The robot's spinning lidar stands above its deck and needs a cage that also feels low furniture. Datum: lidar axis at the deck's top; y rearward, mm.
- Lidar: radius 29.6, top at z 17.8, beam at z 9.4. Hide as little as possible.
- Deck, 2.5 thick: slots 4.7 wide at (±42, ±19.5) allow 1.2 of rearward travel.
- Two springs, 3 diameter and 10 long, lie on the deck at x ±42. Each bears on a deck block at y 5 and pushes the cage forward with 0.87 N.
- A switch lever hangs below the deck at x −45.6, y −3.7, z −5.5 to −9.3. The deck has a slot there, x −47 to −44.2 and y −6.6 to −2.1.
- The panel above starts at z 3.2, with a round opening of radius 37.

Driving under a sofa, the robot can push with up to 46 N. 50,000 a year.

Three posts carry a cap of 34 mm radius. Each covers about 10° at beam height, so some 330° stay open.

The posts are about 5.5 by 2.8 mm. Sharing 46 N, and taken as free cantilevers 11.5 mm long, they see 15.3 × 11.5 / 7.0 = 25 MPa. PC-ABS stands that and takes knocks better than ABS; shocks are to be tested. The posts flare into the cap.

A foot ring of 35.5 mm radius keeps 0.3 mm to the panel's opening at full travel, and the posts keep 0.5 mm to the lidar. Wings under the panel hold four 4.4 mm pegs. These reach 0.2 mm past the deck, so washer-head screws from below hold the cage without clamping it. Windows in the wings house the springs, and a tab goes down to the switch.

The mould's core rises through the foot ring and forms posts and openings without slides. So that it can be withdrawn, the cap's wall reaches in as far as the posts, to an inner radius of 31.3 mm at its lower edge and 31.2 mm at its top. A wall 0.2 mm thinner leaves each post a ledge 0.19 mm wide inside the cap, which catches the core. At full travel the wall keeps at least 31.2 − 1.2 − 29.6 = 0.4 mm to the lidar.

The model, in CadQuery:

```python
"""Turret guard, the lidar's cage. Its origin is on the lidar's axis at floor level: the deck's top is at z 73.6.

GUARD_SCREWS, GUARD_SPRING_Y, GUARD_SWITCH and guard_tab() count y from the robot's centre, 111 ahead of that axis.
"""

import math
import cadquery as cq

DRAFT = 0.6
SIDES = (1, -1)  # left, right
SMALL_PILOT = 1.75
TOP_Z = 79
DECK_UNDER, DECK_Z = 71.1, 73.6  # the deck's underside and top
TURRET, TURRET_R, TURRET_Z, TURRET_BROW_Z = (0, 111), 34, 96, 88
TRIM_R = (37, 42.5)
POSTS, POST_HALF = (-90, 30, 150), 5
GUARD_X, GUARD_TRAVEL, GUARD_FLANGE_Z, GUARD_PEG_D, GUARD_PEG_Z = 42, 1.2, 76, 4.4, DECK_UNDER - 0.2  # the guard slides back on to a switch
GUARD_SCREWS = [(s * GUARD_X, TURRET[1] + t * 19.5) for t in SIDES for s in SIDES]
GUARD_SPRING_Y, GUARD_SWITCH, GUARD_TAB_X = (TURRET[1] - 5, TURRET[1] + 5), (-47.6, 113, DECK_UNDER - 2), -44.6


def polar(r, angle):
    return (r * math.cos(math.radians(angle)), r * math.sin(math.radians(angle)))


def rise(run, angle):
    return run * math.tan(math.radians(angle))


def level(z):
    return cq.Workplane("XY", origin=(0, 0, z))


def turned(*profile):
    """Revolves a profile of (radius, z) about the lidar's axis."""
    return cq.Workplane("YZ").polyline(profile).close().revolve(360, (0, 0, 0), (0, 1, 0))


def wedges(half, start, end, draft=DRAFT):
    """A wedge at each post, from one level to another; the draft narrows it on the way."""
    sketch = level(start)
    for a in POSTS:
        corners = [polar(25, a - half), polar(45, a - half), polar(45, a + half), polar(25, a + half)]
        sketch = sketch.polyline(corners).close()
    return sketch.extrude(end - start, taper=draft)


def guard_tab():
    """The footprint of the tab with which the turret's guard presses its switch."""
    x, y, _ = GUARD_SWITCH
    face = y - LEVER_PIVOT[1] - rise(GUARD_TAB_X - x - LEVER_PIVOT[0], LEVER_READY) - 0.45
    return GUARD_TAB_X - 2, GUARD_TAB_X, face - 2.5, face


def guard_room(z):
    """The radius of the room for the guard at a level."""
    return TURRET_R + 0.25 - rise(z - DECK_Z, 1)


LEVER_PIVOT = (-5.3, 3.65)
LEVER_READY = 11

r, top, ring = TURRET_R, TURRET_Z, TRIM_R[0] - GUARD_TRAVEL - 0.3
pegs = [(x - TURRET[0], y - TURRET[1]) for x, y in GUARD_SCREWS]
front, back = (y - TURRET[1] for y in GUARD_SPRING_Y)


def crown(radius):
    return top - 0.4 - (radius - 20) / 10


post_top = TURRET_BROW_Z + 0.5
room_side = [(guard_room(DECK_Z), DECK_Z), (guard_room(post_top), post_top)]
posts = turned(
    (r - 2.7 + rise(post_top - DECK_Z, DRAFT), DECK_Z), *room_side, (r - 2.7, post_top)
).intersect(wedges(POST_HALF, post_top, DECK_Z))

# the posts flare into the cap
haunches = turned((r - 2.45, DECK_Z), *room_side, (r - 2.45, post_top)).intersect(
    wedges(POST_HALF + 3.5, TURRET_BROW_Z + 0.2, TURRET_BROW_Z - 2.8, 38)
)

grooves = [
    p
    for g in (30.5, 28.5, 26.5, 24.5, 22.5)
    for p in ((g + 0.45, crown(g + 0.45)), (g, crown(g) - 0.35), (g - 0.45, crown(g - 0.45)))
]
# the cap's wall reaches in as far as the posts, whose tops would else catch the mould's core
cap = turned(
    (0, top - 2.6), (20, top - 2.7), (r - 3.4, top - 3.6), (r - 2.8, top - 4.4),
    (r - 2.7, TURRET_BROW_Z), (r - 0.02, TURRET_BROW_Z), (r - 0.15, top - 3.2), (r - 1.9, crown(r - 1.9)),
    *grooves,
    (20.6, crown(20.6)), (20.2, top - 1.1), (19.6, top - 1.1), (18.8, top), (0, top),
)

flange = turned(
    (r + 0.4, DECK_Z), (41, DECK_Z), (41, GUARD_FLANGE_Z),
    (ring, GUARD_FLANGE_Z), (ring - 0.1, TOP_Z - 1.5), (r + 0.46, TOP_Z - 2.4),
)
feet = turned(
    (r - 0.6, DECK_Z), (r + 1.5, DECK_Z),
    (r + 1.5 - rise(2.9, DRAFT), DECK_Z + 2.9), (r - 0.6 + rise(2.9, DRAFT), DECK_Z + 2.9),
).intersect(wedges(POST_HALF - 0.4, DECK_Z, DECK_Z + 2.9))

part = cap.union(posts).union(haunches).union(flange).union(feet)

# wings with the springs' windows, pegs that slide in the deck, and the switch's tab
thickness = GUARD_FLANGE_Z - DECK_Z
for s in SIDES:
    wing = (
        level(DECK_Z)
        .center(s * (36.5 + GUARD_X + 5) / 2, 0)
        .rect(GUARD_X + 5 - 36.5, 47)
        .extrude(thickness)
        .edges("|Z")
        .fillet(3)
    )
    part = part.union(wing)

windows = (
    level(DECK_Z)
    .pushPoints([(s * GUARD_X, (front + back + 2.3) / 2) for s in SIDES])
    .rect(3.4, back + 2.3 - front)
    .extrude(thickness)
)
part = part.cut(windows)

part = part.union(
    level(DECK_Z).pushPoints(pegs).circle(GUARD_PEG_D / 2).extrude(GUARD_PEG_Z - DECK_Z, taper=DRAFT)
)

# deep holes with half a degree of draft, SMALL_PILOT across at half their depth
depth = GUARD_FLANGE_Z - GUARD_PEG_Z
part = part.cut(
    level(GUARD_PEG_Z).pushPoints(pegs).circle((SMALL_PILOT + rise(depth, 0.5)) / 2).extrude(depth, taper=0.5)
)

x0, x1, y0, y1 = guard_tab()
tab = (
    level(DECK_Z)
    .center((x0 + x1) / 2, (y0 + y1) / 2 - TURRET[1])
    .rect(x1 - x0, y1 - y0)
    .extrude(GUARD_SWITCH[2] - 4.4 - DECK_Z, taper=0.5)
)
result = part.union(tab)
```
